Design the body that joins a 30 mm carbon boom tube to the underside of a drone's right wing and fairs the two together. Datum: tube axis; y aft from the aircraft's nose, mm. Rotor discs leave room from y 270 to 670.

The wing rises 2° outboard; its nose is at y 379, chord 241, section NACA 4414, chord plane 30.2 above the axis. It offers flat pads, 29 × 24 at y 454 and 21 × 24 at y 590, at heights 20.7 and 26.7. Round the rear stud, a 12 bush stands 5 below its pad. Beside the front pad's centre, 11 outboard, is a slot 5 × 12, 13 deep, to tell right from left.

Studs of 8 with 14 flanges pass up through tube and pads, flange tops 16.5 below the axis; the rear one is set within 0.4 fore or aft. A plug, 30 × 11 × 12 deep, long way fore and aft, faces up at y 420, height 19.7, and reaches into the tube through a 33 × 12 window. A leg's 10 peg enters from below at y 428; the leg's top, about 19 thick, is shaped to the body's underside and bonded to it from the front end to about y 453.

Loads: 226 N up in front, 168 N down behind; 137 N from the leg, with 69 N sideways at the floor, 188 below the axis. 150 a year.

The body wraps a tube, follows a wing's underside and holds a plug, so PA12 printing suits it: no tool, and one piece.

It runs from y 335 to 634, up to 40 mm wide, and tapers to the tube at both ends. The tube is bonded in a 30.2 mm bore with a lead-in at each end. The top follows the wing with a 0.5 mm gap, so that only the two flat seats touch. Printed PA12 scatters by about 0.3 mm, so with a gap of 0.15 mm the top could meet the wing's skin before the seats bear. The bores and the plug's pocket have 0.2 mm of play, which the same scatter can use up, so they are eased to fit before bonding.

It is solid where load passes: from the front end to y 360, 30 mm along the boom at the front stud, and from y 575 to the end at the rear. Between them it is hollow with 1.8 mm walls. The leg's side load is 69 N × 209 mm = 14 N m. The pads can only push, so half of each works against its stud: that puts about 8 MPa on the front pad's edge beside the key's slot, and pulls the front stud with about 1 kN, or 10 MPa under its flange. PA12 yields near 45 MPa, so both hold.

Stud holes are 8.2 mm, the rear one drawn out by 0.4 mm each way, with 14.5 mm recesses for the flanges. A 13 mm pocket in the rear seat, 6 mm deep, clears the bush. A key of 4 × 10 mm, outboard only, fits the wing's slot and stops the boom from going on the left. The leg's peg has a 10.2 mm socket inside a solid collar. It only places the leg, whose bonded top carries the load.

The part in CadQuery (millimetres):

```python
"""Right saddle."""

import math
import cadquery as cq

WING_GAP, SLIP, SEAM, LEAD_IN = 0.5, 0.1, 0.5, 0.6  # gap to the wing, more than the print's scatter of 0.3; play all round a tube, stud or peg; play on a flange's diameter; mouth of a socket
ROUND = 0.552  # how square a section is: a true ellipse
ROOT_X, ROOT_Y, ROOT_Z, DIHEDRAL = 122, 357, 208, 2
PANEL, ROOT_CHORD, TIP_CHORD, TIP_BACK = 1028, 276, 152, 76
WING_THICK, WING_CAMBER, CREST, EDGE = 0.14, 0.04, 0.4, 1.0  # NACA 4414 and its trailing edge
PLUG_W, PLUG_H, PLUG_LENGTH, PLUG_BOOM_Y, PLUG_BOOM_Z = 30, 11, 12, 63, -10.5
BOOM_X, BOOM_Z = 415, 188
ARM_D = 30  # one tube runs from pod to pod
SADDLE = [(335, 16.5, 16.5, 16.5), (355, 17.5, 22, 17.5), (380, 19, 29, 18.5), (420, 20, 37, 19), (520, 19.5, 37, 18), (585, 18, 35, 17.5), (612, 17, 27, 17), (634, 16.5, 17, 16.5)]
SADDLE_WALL = 1.8
HARDPOINT_D, HARDPOINT_PAD, HARDPOINT_FLOAT = 12, 24, 0.4  # the rear one floats fore and aft until it is bonded
FRONT_Y, FRONT_SEAT = 97, -9.5  # bushes in the wing's pads
REAR_Y, REAR_SEAT, REAR_LOW = 233, -3.5, -8.5
STUD_D, STUD_FLANGE, STUD_UNDER = 8, 14, 16.5  # through saddle and tube from below
KEY_X, KEY_W, KEY_LENGTH, KEY_H = 11, 4, 10, 12  # outboard only, so that a boom doesn't fit the other wing
LEG_PEG = 428
PEG_D = 10


def blend(rows, at):
    """The row at `at`, on a smooth curve through rows that begin with their place."""
    k = max(i for i in range(len(rows) - 1) if i == 0 or rows[i][0] <= at)

    def slope(i):
        sides = [(a, b) for a, b in zip(rows, rows[1:]) if rows[i] in (a, b)]
        weights = [1 / (b[0] - a[0]) for a, b in sides]
        return [sum(w * w * (b[j] - a[j]) for w, (a, b) in zip(weights, sides)) / sum(weights) for j in range(len(rows[0]))]

    h = rows[k + 1][0] - rows[k][0]
    t = (at - rows[k][0]) / h
    return [(1 + 2 * t) * (1 - t) ** 2 * a + t * (1 - t) ** 2 * h * p + t * t * (3 - 2 * t) * b + t * t * (t - 1) * h * q
            for a, b, p, q in zip(rows[k], rows[k + 1], slope(k), slope(k + 1))]


def steps(a, b, count):
    return [a + (b - a) * k / count for k in range(count + 1)]


def arch(y, w, h, full=ROUND):
    """Half a section, from +w over h to -w."""
    quarters = [[(w, y, 0), (w, y, h * full), (w * full, y, h), (0, y, h)],
                [(0, y, h), (-w * full, y, h), (-w, y, h * full), (-w, y, 0)]]
    return [cq.Edge.makeBezier([cq.Vector(*p) for p in points]) for points in quarters]


def oval(y, w, top, depth):
    return cq.Wire.assembleEdges(arch(y, w, top) + arch(y, -w, -depth))


def foil_point(q, chord, thick, camber, inset):
    """A four-digit NACA section: q runs from -1 under the trailing edge, through 0 at the nose, to 1 above it."""
    def outside(q):
        s = q * q
        half = 5 * thick * chord * (0.2969 * abs(q) - 0.126 * s - 0.3516 * s ** 2 + 0.2843 * s ** 3 - 0.1036 * s ** 4) + EDGE / 2 * s
        return s * chord, camber * chord * (1 - ((s - CREST) / (CREST if s < CREST else 1 - CREST)) ** 2) + math.copysign(half, q)
    (x, y), (x0, y0), (x1, y1) = outside(q), outside(q - 1e-5), outside(q + 1e-5)
    run = math.hypot(x1 - x0, y1 - y0)
    return x + inset * (y1 - y0) / run, y - inset * (x1 - x0) / run


def wing_row(x):
    """Leading edge and chord."""
    return TIP_BACK * x / PANEL, ROOT_CHORD + (TIP_CHORD - ROOT_CHORD) * x / PANEL


def foil(x, inset):
    """The wing's closed section at x."""
    nose, chord = wing_row(x)
    points = [foil_point(q, chord, WING_THICK, WING_CAMBER, inset) for q in steps(-1, 1, 28)]
    curve = cq.Edge.makeSpline([cq.Vector(x, nose + u, v) for u, v in points], parameters=steps(0, 1, len(points) - 1))
    return cq.Wire.assembleEdges([curve, cq.Edge.makeLine(curve.endPoint(), curve.startPoint())])


def wing(start, end, inset):
    return cq.Solid.makeLoft([foil(x, inset) for x in (start, end)], True)


def saddle_body(inset=0.0):
    rows = [blend(SADDLE, y) for y in steps(SADDLE[0][0], SADDLE[-1][0], 20)]
    return cq.Workplane(obj=cq.Solid.makeLoft([oval(y, *(size - inset for size in sizes)) for y, *sizes in rows]))


def peg(y, d, low, high):
    """A cylinder along z."""
    return cq.Workplane("XY", origin=(0, y, low)).circle(d / 2).extrude(high - low)


def slab(x, y, z, at=cq.Location()):
    """A box between two x, two y and two z."""
    corner = at * cq.Location((x[0], y[0], z[0]))
    return cq.Workplane(cq.Plane(corner)).box(x[1] - x[0], y[1] - y[0], z[1] - z[0], centered=False)


def about(middle, size):
    return middle - size / 2, middle + size / 2


def floating_hole(place, d, low, high, slack):
    """A hole along z that is drawn out fore and aft by the slack."""
    base = cq.Workplane(cq.Plane(place * cq.Location((0, 0, low))))
    outline = base.slot2D(2 * slack + d, d, 90) if slack else base.circle(d / 2)
    return outline.extrude(high - low)


EVERYWHERE = (-1500, 1500)
WING_IN_BOOM = cq.Location((ROOT_X - BOOM_X, ROOT_Y, ROOT_Z - BOOM_Z), (0, 1, 0), -DIHEDRAL)

# the tube's axis, seen from the wing
COS, SIN = math.cos(math.radians(DIHEDRAL)), math.sin(math.radians(DIHEDRAL))
BOOM_AT = (BOOM_X - ROOT_X) * COS + (BOOM_Z - ROOT_Z) * SIN
BOOM_LEVEL = (BOOM_Z - ROOT_Z) * COS - (BOOM_X - ROOT_X) * SIN


def make_left_saddle():
    """Is bonded round the tube, and fairs it into the wing. It is solid at the studs, where it bears on the wing's pads, and at both ends."""
    places = [WING_IN_BOOM * cq.Location((BOOM_AT, y, 0)) for y in (FRONT_Y, REAR_Y)]
    plug = WING_IN_BOOM * cq.Location((BOOM_AT, PLUG_BOOM_Y, PLUG_BOOM_Z), (0, 0, 1), 90)
    key = places[0] * cq.Location((KEY_X, 0, FRONT_SEAT))
    front, rear = (place.toTuple()[0][1] for place in places)

    saddle = saddle_body().cut(wing(*about(BOOM_AT, 80), -WING_GAP).moved(WING_IN_BOOM))

    hollow = saddle_body(SADDLE_WALL).cut(wing(*about(BOOM_AT, 80), -WING_GAP - SADDLE_WALL).moved(WING_IN_BOOM))
    for ring in ((0, SADDLE[1][0] + 5), about(front, HARDPOINT_PAD + 6), (rear - HARDPOINT_PAD / 2 - 3, EVERYWHERE[1])):
        hollow = hollow.cut(slab(EVERYWHERE, ring, EVERYWHERE))
    hollow = (
        hollow
        .cut(slab(about(0, PLUG_W + 3), about(0, PLUG_H + 3), (-PLUG_LENGTH, 15), plug))
        .cut(peg(LEG_PEG, PEG_D + 4, -30, 0))
    )
    saddle = saddle.cut(hollow)

    # the tube's bore, with a lead-in at both ends
    r, start, end = ARM_D / 2 + SLIP, SADDLE[0][0], SADDLE[-1][0]
    bore = (
        cq.Workplane("XY")
        .polyline([(0, start), (r + LEAD_IN, start), (r, start + LEAD_IN),
                   (r, end - LEAD_IN), (r + LEAD_IN, end), (0, end)])
        .close()
        .revolve(360, (0, 0, 0), (0, 1, 0))
    )
    saddle = saddle.cut(bore)

    for place, seat, slack in zip(places, (FRONT_SEAT, REAR_SEAT), (0, HARDPOINT_FLOAT)):
        saddle = (
            saddle
            .cut(slab(about(0, 60), about(0, HARDPOINT_PAD + 2), (seat, 20), place))
            .cut(floating_hole(place, STUD_D + 2 * SLIP, -60, 0, slack))
            .cut(floating_hole(place, STUD_FLANGE + SEAM, -60, BOOM_LEVEL - STUD_UNDER, slack))
        )

    return (
        saddle
        .cut(floating_hole(places[1], HARDPOINT_D + 1, REAR_LOW - 1, 0, HARDPOINT_FLOAT))
        .union(slab(about(0, KEY_W), about(0, KEY_LENGTH), (-1, KEY_H), key))
        .cut(slab(about(0, PLUG_W + 0.2), about(0, PLUG_H + 0.2), (-PLUG_LENGTH - 2, 15), plug))
        .cut(peg(LEG_PEG, PEG_D + 2 * SLIP, -30, 0))
    )


left = make_left_saddle()

result = left.mirror("YZ")
```
